This part closes the rear of a robot joint's casing, carries the motor's stator and guides the motor shaft inside it. The casing's rear face is zero: 70 mm bore, 81.6 mm outside, M3 threads on a 76 mm circle at 15° + 90° steps and 30° + 45° steps. The first four hold this part; in every second joint its rear face also stands on a 6 mm ledge of the robot's base, 68 mm bore, through which screws reach the other eight, and whose 5.8 mm holes take the heads of the first four. The stator, 28 mm bore and 19 mm long, ends 5.3 mm inside the casing; its air gap to the rotor is 0.5 mm. Its windings stand 3 mm out at each end, from 30.6 mm diameter outward. Two 15 × 24 × 5 mm bearings have their outer faces 24 mm inside and 2.5 mm behind zero. Behind, on a 62 mm circle, a brake takes M2.5 screws at 0°, 120° and 240°, and board pillars at 90°, 210° and 330°. Motor leads in a 5 mm sleeve leave at 315°. Motor torque peaks at 1.9 N m, the brake's is 1.3 N m. 2,000 a year.

With only 0.5 mm of air gap, stator and shaft must share one centre. One piece therefore holds both bearings and the stator: a post with a flange at its rear, turned from 6061-T6.

The post is 27.95 mm outside, for a thin bond line in the stator, and bored to 24 mm at both ends for the bearings. That leaves nearly 2 mm of wall. A 30 mm shoulder stops the stator at 5.3 mm. The bond sees 1.9 N m / (π × 28 × 18.7 × 14 mm³) = 0.08 MPa.

A 69.97 mm pilot, 1.5 mm deep, centres the flange in the casing. Outside it the rim is 2.5 mm thick; inside, the floor is 4 mm, which gives the M2.5 threads their length.

The leads pass through a 6 mm slot that is open at the rim, so that they can be laid in sideways.

The part in CadQuery (millimetres):

```python
"""Stator support large. z points to the rear; the casing's rear face lies at z = 90.75."""

import math
import cadquery as cq

NECK_END = 14
PLAY = 0.03
GLUE = 0.05
CLAMP_DISC = 3
RELIEF = 0.4
SHIM = 0.3
ROLLER_FRONT = NECK_END + SHIM
SEAL_RIM = 2
SEAL_GAP = 0.5
SHAFT_FLANGE = 3
CUP_WEB, END_TURN, SUPPORT, SUPPORT_PILOT = 2, 3, 4, 1.5
PILLAR_ANGLES = (90, 210, 330)
EAR_ANGLES = (0, 120, 240)
MOTOR_LEAD = 315
LEAD_SLOT = 6


def spaced(count, first=0):
    return [first + 360 * k / count for k in range(count)]


MOUNT_ANGLES, SUPPORT_ANGLES = spaced(8, 30), spaced(4, 15)


def polar(d, angle):
    """The point at that angle on a circle of diameter d."""
    return d / 2 * math.cos(math.radians(angle)), d / 2 * math.sin(math.radians(angle))


# Round sizes are diameters; the levels along the axis follow from the parts, front to back.
casing, gear = 82, 70
roller, ball, shaft_seal = (50, 66, 8), (15, 24, 5), (18, 24, 3)
friction_shim, cup_length, stack = 0.15, 29, 19
back_screw, pillar_screw = 3, 2.5
pillar_circle, back_circle = 62, (gear + casing) / 2

roller_back = ROLLER_FRONT + roller[2]
disc_back = roller_back + SHIM + CLAMP_DISC
gear_back = disc_back + friction_shim + cup_length
plate_back = gear_back + SEAL_GAP + shaft_seal[2]
cup_seat = plate_back + SEAL_GAP + SHAFT_FLANGE
web_back = gear_back + SEAL_RIM + 3.7 + CUP_WEB  # clear of the gear screws' heads
post_front = cup_seat + CUP_WEB + 3  # clear of the rotor screws' heads
stack_back = web_back + 1 + END_TURN + stack
support_front = stack_back + END_TURN + 0.8
casing_back = support_front + SUPPORT_PILOT
back = support_front + SUPPORT

_, seat, width = ball
post = 28
shoulder = post + 2
post, pilot, rim = post - GLUE, gear - PLAY, casing - RELIEF

section = [
    (seat, post_front), (post, post_front), (post, stack_back), (shoulder, stack_back),
    (shoulder, support_front), (pilot, support_front), (pilot, casing_back),
    (rim, casing_back), (rim, back), (seat, back), (seat, back - width),
    (seat - 2, back - width), (seat - 2, post_front + width), (seat, post_front + width),
]

support = (
    cq.Workplane("XZ")
    .polyline([(diameter / 2, z) for diameter, z in section])
    .close()
    .revolve(360, (0, 0, 0), (0, 1, 0))
)
support = support.faces("<Z or >Z").edges().chamfer(0.3)
support = (
    support.edges("%CIRCLE")
    .filter(lambda e: abs(e.radius() - pilot / 2) < 0.01 and abs(e.Center().z - support_front) < 0.01)
    .chamfer(0.3)
)

# The open slot in which leads pass a plate or a board.
support = (
    support.faces(">Z")
    .workplane(origin=(0, 0, back))
    .pushPoints([polar(pillar_circle + 10, MOTOR_LEAD)])
    .slot2D(20 + LEAD_SLOT, LEAD_SLOT, MOTOR_LEAD)
    .cutBlind(-SUPPORT)
)

support = (
    support.faces(">Z")
    .workplane(origin=(0, 0, back))
    .pushPoints([polar(back_circle, a) for a in SUPPORT_ANGLES + MOUNT_ANGLES])
    .hole(back_screw + 0.2)
)
support = (
    support.faces(">Z")
    .workplane(origin=(0, 0, back))
    .pushPoints([polar(pillar_circle, a) for a in PILLAR_ANGLES + EAR_ANGLES])
    .hole(pillar_screw)
)

result = support
```
